When our probe works in a stand, the spanner flats and most of the thread at its front need a cover that the user can remove by hand.

Take the body's front shoulder as zero, forwards positive. The cover seats on this shoulder, a flat ring from 20.7 to 29 mm across. A plain 20.7 mm spigot runs from 0 to 6.5. Next comes a neck, 18.6 mm across, to 11.5. An M20 x 1 outside thread runs from 11.5 to 21. The nose then tapers to its face at 24.8, with the contact tips beyond.

The cover must leave the taper and tips in view, so stay behind 21, and must not stand out beyond the 30 mm body. It is tightened by hand, at most 3 N·m, and taken off often. Room air; 500 a year. It should match the black anodised aluminium body.

The cover is a ring nut with a skirt, turned from 6061-T6 bar and anodised black like the body. It is 28.5 mm across, just inside the body's outline, and 18 mm long, so the taper stays clear.

A 21 mm bore, 11 mm deep from the rear, passes over the spigot with 0.15 mm a side. It leaves a 3.75 mm wall. Ahead of it the M20 x 1 thread runs out through the front, so it needs no relief. About 5.5 mm of it meets the nose's thread, enough for a hand-tightened cover.

The rear face seats on the shoulder before any thread runs out. A 1 mm chamfer opens the thread's front mouth, and a 1.8 mm chamfer breaks the outer front edge.

The model, in CadQuery:

```python
"""Front cap. Its front end is at z = 0 and z runs rearward, so the face that seats on the body's shoulder is at z = 18."""

import cadquery as cq

NOSE_THREAD = 20
CAP_D, CAP_L, CAP_CHAMFER, CAP_MOUTH = 28.5, 18, 1.8, 1
CAP_BORE, CAP_DEPTH = 21, 11

cap = (
    cq.Workplane("XY")
    .circle(CAP_D / 2)
    .extrude(CAP_L)
    .faces("<Z")
    .edges()
    .chamfer(CAP_CHAMFER)
    .faces(">Z")
    .workplane()
    .cboreHole(NOSE_THREAD, CAP_BORE, CAP_DEPTH)  # M20 x 1
    .faces("<Z")
    .edges(cq.selectors.RadiusNthSelector(0))
    .chamfer(CAP_MOUTH)
)

result = cap
```
